The hub turns round a crawler's fixed axle and carries the track sprocket. Datum: the sprocket's seat; minus is toward the frame.

- Sprocket: bore 162 mm, nine M12 on 190 mm, evenly spaced from 0 degrees.
- Gear drum, on the same seat: 162 mm outside, 128 H7 bore. Twelve M8 x 25 screws on 146 mm, every 30 degrees from 15, heads toward the frame. Three 8 mm dowels at 0, 120 and 240, projecting 8.5 mm. O-ring 124 x 2.5.
- Two 30211 bearings, back to back: cup backs at -33.75 and -29.75 mm.
- Face seal pocket: mouth at -61 mm, bore 112 mm for 1.5 mm, then a ramp from 113 mm at 2.5 deep to 110.5 at 9 deep.
- Fixed mud collar: bore 122 mm, outside 128, ending at -57 mm.

Loads: 15 kN radially at +8 mm, and 1,200 N m. Mud and pressure washing. 600 a year.

Bearings, seal and sprocket joint must run true to one another, so one piece holds them all. It is sand-cast in ductile iron GJS-600 with its bore cored, as 600 a year pay for a pattern. It is then turned, drilled and painted, with the seats masked.

- **Cups:** pressed into 99.96 mm seats, because the load stands still while the hub turns, and a loose cup would creep. A rib 4 mm wide between them takes the thrust of both. The wall outside them is 14 mm.
- **Flange, 220 x 15 mm:** 8 mm of iron remains outside the M12 holes. The M8 heads are sunk 8 mm, which puts 18 mm of each screw into the drum. At 22 kN each they hold 12 x 22 x 0.12 x 0.073 = 2.3 kN m by friction.
- **Spigot, 128 f7 x 8 mm:** it centres the drum. Its groove squeezes the O-ring from 2.5 to 2 mm.
- **Nose:** 120 mm inside the collar, then stepping up to 128 mm, which leaves a bent gap of 1 mm against mud.

The model, in CadQuery:

```python
"""Hub."""

import cadquery as cq

BOLT_HOLE = 13.5  # ISO 273 clearance for M12
CUP_D = 100
MAIN_W = 22.75
CONE_AT, NUT_AT = 43.5, 93  # the backs of the two cones
SEAL_DEPTH = 9
SEAL_AT = 38
KEEP_D, KEEP_L, RAMP_MOUTH, RAMP_FLOOR = 112, 1.5, 113, 110.5
MAZE_D, MAZE_L, MAZE_GAP = 120, 5, 1
HUB_AT, HUB_D, HUB_T, HUB_NECK = 100, 220, 15, 128
SPROCKET_PCD, SPROCKET_HOLES = 190, 9  # evenly spaced
SCREW_PCD, DRUM_SCREWS = 146, 12  # evenly spaced
SPIGOT_D, SPIGOT_L = 128, 8
DOWELS, DOWEL_D, DOWEL_L, DOWEL_IN = 3, 8, 22, 13.5  # spring dowels
DRUM_HEAD = (9, 14, 8)
CUP_SEAT = CUP_D - 0.04
SPIGOT_F7 = SPIGOT_D - 0.08


def C(size):
    return cq.Sketch.chamfer, size


def R(size):
    return cq.Sketch.fillet, size


def seal_housing(mouth, way):
    """Lip and ramp for one half of the face seal, from the mouth to the floor."""
    return [(KEEP_D, mouth, R(0.8)), (KEEP_D, mouth + way * KEEP_L), (RAMP_MOUTH, mouth + way * (KEEP_L + 1)), (RAMP_FLOOR, mouth + way * SEAL_DEPTH)]


HUB_NOSE = SEAL_AT + MAZE_GAP - HUB_AT
CUP_1, CUP_2 = CONE_AT + MAIN_W - HUB_AT, NUT_AT - MAIN_W - HUB_AT
HUB_FRONT = [(MAZE_D, HUB_NOSE, C(0.5)), (MAZE_D, HUB_NOSE + MAZE_L), (HUB_NECK, HUB_NOSE + MAZE_L, C(0.5)),
             (HUB_NECK, -HUB_T, R(1.5)), (HUB_D, -HUB_T, C(1.5))]
HUB_BACK = [(HUB_D, 0, C(0.5)), (SPIGOT_F7, 0), (SPIGOT_F7, SPIGOT_L, C(0.5))]
HUB_BORE = [(CUP_SEAT, SPIGOT_L, C(1)), (CUP_SEAT, CUP_2, R(1)), (90, CUP_2), (90, CUP_1), (CUP_SEAT, CUP_1, R(1)),
            (CUP_SEAT, HUB_NOSE + SEAL_DEPTH), *seal_housing(HUB_NOSE, 1)[::-1]]
HUB_GROOVE = (124, SPIGOT_D, 2.85, 3.15)  # O-ring 124 x 2.5


def turned(corners):
    """A turned piece from the corners (diameter, z) of its half section."""
    points = [(d / 2, z) for d, z, *_ in corners]
    half = cq.Sketch().polygon(points + points[:1])
    for d, z, *edge in corners:
        for dress, size in edge:
            half.reset().vertices(cq.selectors.NearestToPointSelector((d / 2, z, 0)))
            dress(half, size)
    return cq.Workplane("XZ").placeSketch(half.reset()).revolve(360, (0, 0, 0), (0, 1, 0))


def band(d0, d1, z, width):
    """A groove or plain ring."""
    return turned([(d0, z), (d1, z), (d1, z + width), (d0, z + width)])


def drilled(d, depth):
    return turned([(0, 0), (d, 0), (d, -depth), (0, -depth - 0.3 * d)])


HUB_DOWEL_DEPTH = DOWEL_L - DOWEL_IN + 0.5

back = cq.Workplane("XY")
front = cq.Workplane(cq.Plane((0, 0, -HUB_T), (1, 0, 0), (0, 0, -1)))  # faces the frame

dowel_hole = drilled(DOWEL_D, HUB_DOWEL_DEPTH).val()
dowel_holes = back.polarArray(SCREW_PCD / 2, 0, 360, DOWELS).eachpoint(lambda loc: dowel_hole.moved(loc))

hub = (
    turned(HUB_FRONT + HUB_BACK + HUB_BORE)
    .cut(band(*HUB_GROOVE))
    .copyWorkplane(back)
    .polarArray(SPROCKET_PCD / 2, 0, 360, SPROCKET_HOLES)
    .hole(BOLT_HOLE)
    .copyWorkplane(front)
    .polarArray(SCREW_PCD / 2, 180 / DRUM_SCREWS, 360, DRUM_SCREWS)
    .cboreHole(*DRUM_HEAD)
    .cut(dowel_holes)
)

result = hub
```
